In a hydraulic arm's forearm, this part carries the turning wrist spindle and feeds oil to it and to the wrist motor. The datum is the spindle's axis at the rear face. Behind sits the motor, 47 mm wide: M5 screws 31 mm up and down and 16 mm sideways, oil ports 21 mm up and down and 16 mm toward the hose side. The spindle needs a 36 mm bore and takes oil 12.5 and 39 mm forward. In front, at 50 mm, a collar with a 42 mm bore has four M4 screws on a 35 mm square. Side plates 48 mm apart, each with an opening 52.4 mm high, have M5 screws 18 and 38 mm forward, 33 mm up and down. A belly plate below has M4 screws 25 mm forward, 19 mm either side; a zinc anode on top has an M4 stud 5 mm long, 12 mm forward. The vehicle's other arm takes the same block turned half round, so both faces need these holes. Four M5 hoses arrive from behind. Oil reaches 140 bar; a 10 kg load presses the bore with 300 N. Twelve a year, in sea water.

Carrying oil inside the block spares hoses round a moving wrist. The body is 80 × 48 × 50 mm, milled from 6061-T6. A boss 52 mm high passes through the side plate's opening to 66 mm from the axis, and the four hoses enter its rear face clear of the motor.

From each hose port a hole runs forward and meets a cross drilling. The two outer ones turn back to the motor's ports, which have recesses for O-rings. The inner two break into the bore at 12.5 and 39 mm. There the bore has shallow reliefs with sloping flanks, so the spindle's seals aren't cut when pushed past.

Opposite the boss, a 6 mm pad in the other side plate's opening leaves 11.5 mm of wall beside the bore, which 140 bar stresses to some 31 MPa. A 3 mm pilot centres the collar. A shallow weep recess in the rear face opens the room behind the spindle to the sea, so depth puts no thrust on it.

CAD program (build123d, mm):

```python
"""Wrist block. z is the wrist axis; the boss with the four hose ports stands toward +y."""

import math
from build123d import *

X, Y, Z = Vector(1, 0, 0), Vector(0, 1, 0), Vector(0, 0, 1)
SIDES = (-1, 1)  # signs, for features on both sides of an axis
PITCH = {3: 0.5, 4: 0.7, 5: 0.8, 6: 1, 8: 1.25, 10: 1.5, 12: 1.5, 16: 1.5, 20: 1.5, 28: 1.5}
ANODE_STUD = 5
LINK_W = 60
FORE_T = 6
BLOCK_X = 72
BLOCK_L = 50
BLOCK_H = 80
BOSS_H = 52
BOSS_OUT = 66
FORE_SCREWS = [(x, s * 33) for x in (18, 38) for s in SIDES]  # from the wrist block's rear face and axis
BELLY_X = 97
BELLY_SCREW = 19
SPINDLE_D = 36
COLLAR_SCREW = 17.5
PILOT_D = 42
PILOT_H = 3
MOTOR_ROW = 16
PORT_OUT = 56
MOTOR_SCREWS = [(a * 31, b * MOTOR_ROW) for a in SIDES for b in SIDES]
OIL_WAYS = ((-21, 12), (-7, 12.5), (7, 39), (21, 12))  # motor, jaw opens, jaw shuts, motor: height, distance along
MOTOR_PORTS, PORT_RECESS = [(x, MOTOR_ROW) for x, _ in OIL_WAYS[::3]], 1.15  # for 4 x 1.5 O-rings
WEEP_AT = (0, -21)  # between the spindle's bore and the motor's flat
BLOCK_ANODE = 12


def rect(x0, y0, x1, y1, r=0):
    return [(x0, y0, r), (x1, y0, r), (x1, y1, r), (x0, y1, r)]


def outline(corners):
    """A sketch face through corners (x, y, size); a positive size rounds the corner, a negative one chamfers it."""
    points, spans, edges = [Vector(c[0], c[1]) for c in corners], [], []
    for k, (corner, p) in enumerate(zip(corners, points)):
        size = corner[2] if len(corner) > 2 else 0
        back, on = (points[k - 1] - p).normalized(), (points[(k + 1) % len(points)] - p).normalized()
        half = math.acos(max(-1, min(1, back.dot(on)))) / 2
        leg = size / math.tan(half) if size > 0 else -size
        crown = p + (back + on).normalized() * (size / math.sin(half) - size) if size > 0 else None
        spans.append((p + back * leg, crown, p + on * leg))
    for k, (start, crown, end) in enumerate(spans):
        edges.append(Edge.make_line(spans[k - 1][2], start))
        if start != end:
            edges.append(Edge.make_line(start, end) if crown is None else Edge.make_three_point_arc(start, crown, end))
    return Face(Wire(edges))


def pad(corners, z0, z1, plane=Plane.XY, mode=Mode.ADD):
    """Extrudes an outline from z0 to z1 along the plane's normal."""
    extrude(plane.offset(z0) * outline(corners), z1 - z0, dir=plane.z_dir, mode=mode)


def spin(corners, mode=Mode.ADD):
    """Revolves an outline of (radius, z) about z."""
    revolve(Plane.XZ * outline(corners), Axis.Z, mode=mode)


def relief(r, z, width, depth):
    """A shallow ring in a bore, with 18 degree flanks: a seal that is pushed past doesn't touch the cross hole in it."""
    flank = width / 2 + 3 * depth
    spin([(r, z - flank), (r + depth, z - width / 2), (r + depth, z + width / 2), (r, z + flank), (r - 1, z)], Mode.SUBTRACT)


def boss(points, way, d, length, mode=Mode.ADD):
    with Locations(*[Plane(p, z_dir=way) for p in points]):
        Cylinder(d / 2, length, align=(Align.CENTER, Align.CENTER, Align.MIN), mode=mode)


def bore(points, way, d, depth):
    """Through holes, or blind ones with a flat floor."""
    boss(points, way, d, depth, Mode.SUBTRACT)


def drill(points, way, d, depth):
    """Blind holes that end in a drill's point."""
    bore(points, way, d, depth)
    with Locations(*[Plane(Vector(p) + way * depth, z_dir=way) for p in points]):
        Cone(d / 2, 0, 0.3 * d, align=(Align.CENTER, Align.CENTER, Align.MIN), mode=Mode.SUBTRACT)


def tap(points, way, m, depth):
    drill(points, way, round(m - PITCH[m] + 0.01, 1), depth + 2 * PITCH[m])
    bore(points, way, m, depth)


def anode_hole(at, way):
    tap([at], way, 4, ANODE_STUD + 1.5)


half, r, mouth = LINK_W / 2 - FORE_T, SPINDLE_D / 2, BLOCK_L + PILOT_H
with BuildPart() as block:
    pad(rect(-BLOCK_H / 2, -half, BLOCK_H / 2, half), 0, BLOCK_L)
    pad(rect(-BOSS_H / 2, -LINK_W / 2, BOSS_H / 2, BOSS_OUT), 0, BLOCK_L)
    boss([(0, 0, BLOCK_L)], Z, PILOT_D - 0.04, PILOT_H)  # centres the collar
    spin([(0, 0), (r, 0), (r, mouth - 3), (r + 1, mouth), (0, mouth)], Mode.SUBTRACT)
    for _, z in OIL_WAYS[1:3]:
        relief(r, z, 5, 0.5)
    tap(MOTOR_SCREWS, Z, 5, 10)
    tap([(a * COLLAR_SCREW, b * COLLAR_SCREW, BLOCK_L) for a in SIDES for b in SIDES], -Z, 4, 10.5)
    for s in SIDES:
        tap([(z, s * half, x) for x, z in FORE_SCREWS], -s * Y, 5, 12)
        tap([(s * BLOCK_H / 2, k * BELLY_SCREW, BELLY_X - BLOCK_X) for k in SIDES], -s * X, 4, 12.5)
        anode_hole((s * BLOCK_H / 2, 0, BLOCK_ANODE), -s * X)
    for x, z in OIL_WAYS:  # cross drillings, M5 for the hose ends and for the sealed plugs at the boss
        drill([(x, BOSS_OUT, z)], -Y, 4.2, 53)
        bore([(x, BOSS_OUT, z)], -Y, 5, 7)
        drill([(x, PORT_OUT)], Z, 4.2, z + 3)
        bore([(x, PORT_OUT)], Z, 5, 7)
    drill(MOTOR_PORTS, Z, 3.3, OIL_WAYS[0][1] + 3)
    bore([*MOTOR_PORTS, WEEP_AT], Z, 7, PORT_RECESS)  # the weep opens the room behind the spindle to the sea

result = block.part
```
